We need the front end plate for a servo motor (5.6 N m, 12 N m peak, 3,000 rpm) that bolts to a gearbox. Take the gearbox's face as zero and measure toward the motor.

- Gearbox: a 110 mm centring bore, 4 mm deep, and four M8 threads on a 130 mm circle. The long screws come from behind the motor and pass through your plate.
- Motor housing: its front face is at 12 mm, 160 mm across, with a 100 mm bore. It has two M5 threads on the same 130 mm circle, midway between M8 screws.
- Front bearing 6005 (25 x 47 x 12): it lies from 7 to 19 mm. A spring pushes it toward the gearbox with 75 N.
- The 25 mm shaft passes through to the gearbox.

The motor must hold together when it is off the gearbox. 3,000 a year.

This plate has to keep three diameters in line: gearbox pilot, housing spigot and bearing seat. All are round, so I turn it from 6061-T6 bar and drill it. That needs no casting tool and gives clean seats.

The rim is 150 mm across and fills the 12 mm between gearbox and housing. A 3 mm high pilot, 109.92 mm across, enters the gearbox. On the other side a 99.96 mm spigot goes 7 mm into the housing. The bearing's seat is bored to 46.98 mm for a press fit, 12 mm deep from the motor's side. It ends at a lip with a 40 mm hole, which takes the spring's 75 N and clears the shaft.

Four 9 mm holes let the M8 screws through. Two M5 screws hold plate and housing together on the bench. Their heads are 5 mm high and sit in 6 mm deep recesses, so they stay below the gearbox's face.

CAD program (FreeCAD, mm):

```python
"""Motor shield. The gearbox's face lies at z = -50, and the motor lies toward -z."""

import FreeCAD as App
import Part
from FreeCAD import Vector
from math import cos, radians, sin

EDGE = 0.5  # lead-in on bores and shoulders
EASY = 0.04  # the housing spigot is so much smaller than its bore, the gearbox pilot twice as much
CLEAR = {3: 3.4, 4: 4.5, 5: 5.5, 6: 6.6, 8: 9, 10: 11, 12: 13.5, 20: 22}  # ISO 273


def in_bore(d):
    """A bearing's seat in a housing, in the middle of N7."""
    return round(d - (0.01 if d < 30 else 0.02 if d < 60 else 0.03), 2)


MOTOR_FACE, MOTOR_PILOT, MOTOR_PCD = -50, 110, 130  # IEC 60072 flange FF130
SHIELD_BACK = -62
STATOR_D = 100
MOTOR_BEARING_Z = (-150, -69, 30)


def polar(r, angle):
    return r * cos(radians(angle)), r * sin(radians(angle))


def ring(pcd, count, first=0):
    return [polar(pcd / 2, first + 360 * k / count) for k in range(count)]


def bore(shape, points, face, *steps):
    """Stepped holes down from the face: each step is (diameter, where it ends)."""
    for x, y in points:
        for d, z in steps:
            shape = shape.cut(Part.makeCylinder(d / 2, face - z, Vector(x, y, z)))
    return shape


front = MOTOR_BEARING_Z[1]
end = MOTOR_FACE + 3
seat_end = front + 12
spigot_r = (STATOR_D - EASY) / 2
flange_r = 150 / 2
pilot_r = (MOTOR_PILOT - 2 * EASY) / 2
seat_r = in_bore(47) / 2
bore_r = 40 / 2

# half section as (radius, z), with the outside corners chamfered
section = [
    (seat_r + EDGE, front),
    (spigot_r - EDGE, front),
    (spigot_r, front + EDGE),
    (spigot_r, SHIELD_BACK),
    (flange_r - EDGE, SHIELD_BACK),
    (flange_r, SHIELD_BACK + EDGE),
    (flange_r, MOTOR_FACE - EDGE),
    (flange_r - EDGE, MOTOR_FACE),
    (pilot_r, MOTOR_FACE),
    (pilot_r, end - EDGE),
    (pilot_r - EDGE, end),
    (bore_r + EDGE, end),
    (bore_r, end - EDGE),
    (bore_r, seat_end + EDGE),
    (bore_r + EDGE, seat_end),
    (seat_r, seat_end),
    (seat_r, front + EDGE),
]
profile = Part.makePolygon([Vector(r, 0, z) for r, z in section + section[:1]])
shield = Part.Face(profile).revolve(Vector(0, 0, 0), Vector(0, 0, 1), 360)

shield = bore(shield, ring(MOTOR_PCD, 4, 45), MOTOR_FACE, (CLEAR[8], SHIELD_BACK))
shield = bore(shield, ring(MOTOR_PCD, 2, 90), MOTOR_FACE, (10, MOTOR_FACE - 6), (CLEAR[5], SHIELD_BACK))

result = shield
Part.show(result)
```
